- Closes the inner face of a cabinet tower, toward a crate bay. Two towers face each other across the bay, so each vehicle has two.
- Datum: middle of the tower's face, heights from the deck.
- Tower 752 high. Its side covers' edges end 346 from the middle.
- M3 threads in the frame at ±332, heights 63.5 to 683.5 in steps of 124.
- An overhang sensor on each wall looks at its twin across the bay, on the same side of the vehicle: 332 out, height 632, two M3 screws 56 apart upright, lead in the middle.
- Leads of two crate sensors pass at ±285, height 65.
- On one tower a tag reader, 76 x 24, sits on the frame tube behind, 160 from the middle at height 709, and must see into the bay.
- Weight matters; guide rails keep crates off.

Nothing pushes on this wall, so it only has to be light and flat: 1.5 mm 5052 sheet, 691 x 752, which weighs about 2 kg. It is laser cut and powder coated, with no bends. The edges stop 0.5 short of the side covers on each side.

I want one drawing for both towers. The screw rows and the crate sensors' holes are symmetrical, so only the overhang sensor's three holes have a side. Both walls hang the same way round in the vehicle, so one shows the bay its front and the other its back. That puts those holes opposite one another, as the beam needs.

The tag reader looks through a slot 408 x 28, centred across the wall. On the tower without a reader, the frame tube behind still closes it, all but the 8 mm hole that the tube has for the reader's lead and the two M3 threads for its screws. A rubber plug must shut that hole, and two M3x6 button screws the threads.

Fourteen 4.2 mm holes take the M3 screws and forgive the welded frame's tolerance. The crate sensors' 8 mm lead holes take rubber bushes.

The part in CadQuery (millimetres):

```python
"""Bay wall. On the front tower the face x = 0 looks into the bay, on the rear one the other face does, same end up.

Heights count from the floor: the deck, the drawing's datum, lies at z = 210. y = 0 is the middle of the tower's face.
"""

import cadquery as cq

DECK_Z = 210
SKIN = 1.5
CABLE_HOLE = 8  # takes a rubber bush
TOWER_Z = 962
TOP_T = 4
RETURN_Y = (346, 232)  # where a white cover ends, in the bay and behind the door
BAY_SLOT_Z, BAY_SLOT = 919, (408, 28)
BEAM_SENSOR_Z = 842
BEAM_SENSOR_SCREWS = 56
FOOT_PLATE_T, HEAD_PLATE_T = 5, 6
POST_Z = (DECK_Z + FOOT_PLATE_T, TOWER_Z - TOP_T - HEAD_PLATE_T)
POST_MID = sum(POST_Z) / 2  # the screw rows are even about this height
INNER_POST_Y = 345
POST_ROW = 13
WALL_SCREW_Z = [POST_MID + 124 * (k - 2.5) for k in range(6)]
FRAME_H, BED_T, GUIDE_H = 39, 3, 33
EYE = (34, 16, 16)
EYE_Y = 285
BOTH = (-1, 1)
WIDE = {3: 4.2, 4: 5.3, 8: 10}  # holes that must find a thread in a weldment
BEAM_SENSOR_AT = (INNER_POST_Y - POST_ROW, BEAM_SENSOR_Z)
BED_Z = DECK_Z + FRAME_H
GUIDE_Z = BED_Z + BED_T
EYE_Z = GUIDE_Z + GUIDE_H - EYE[2] - 2

bay_slot = (
    cq.Workplane("YZ", origin=(0, 0, BAY_SLOT_Z))
    .rect(*BAY_SLOT)
    .extrude(SKIN)
    .edges("|X")
    .fillet(3)
)

wall = (
    cq.Workplane("YZ")
    .pushPoints([(0, (DECK_Z + TOWER_Z) / 2)])
    .rect(2 * RETURN_Y[0] - 1, TOWER_Z - DECK_Z)
    .pushPoints([(s * (INNER_POST_Y - POST_ROW), z) for s in BOTH for z in WALL_SCREW_Z])
    .circle(WIDE[3] / 2)
    .pushPoints([(BEAM_SENSOR_AT[0], BEAM_SENSOR_Z + s * BEAM_SENSOR_SCREWS / 2) for s in BOTH])
    .circle(WIDE[3] / 2)
    .pushPoints([BEAM_SENSOR_AT] + [(s * EYE_Y, EYE_Z + EYE[2] / 2) for s in BOTH])  # sensor leads
    .circle(CABLE_HOLE / 2)
    .extrude(SKIN)
    .cut(bay_slot)
)

result = wall
```
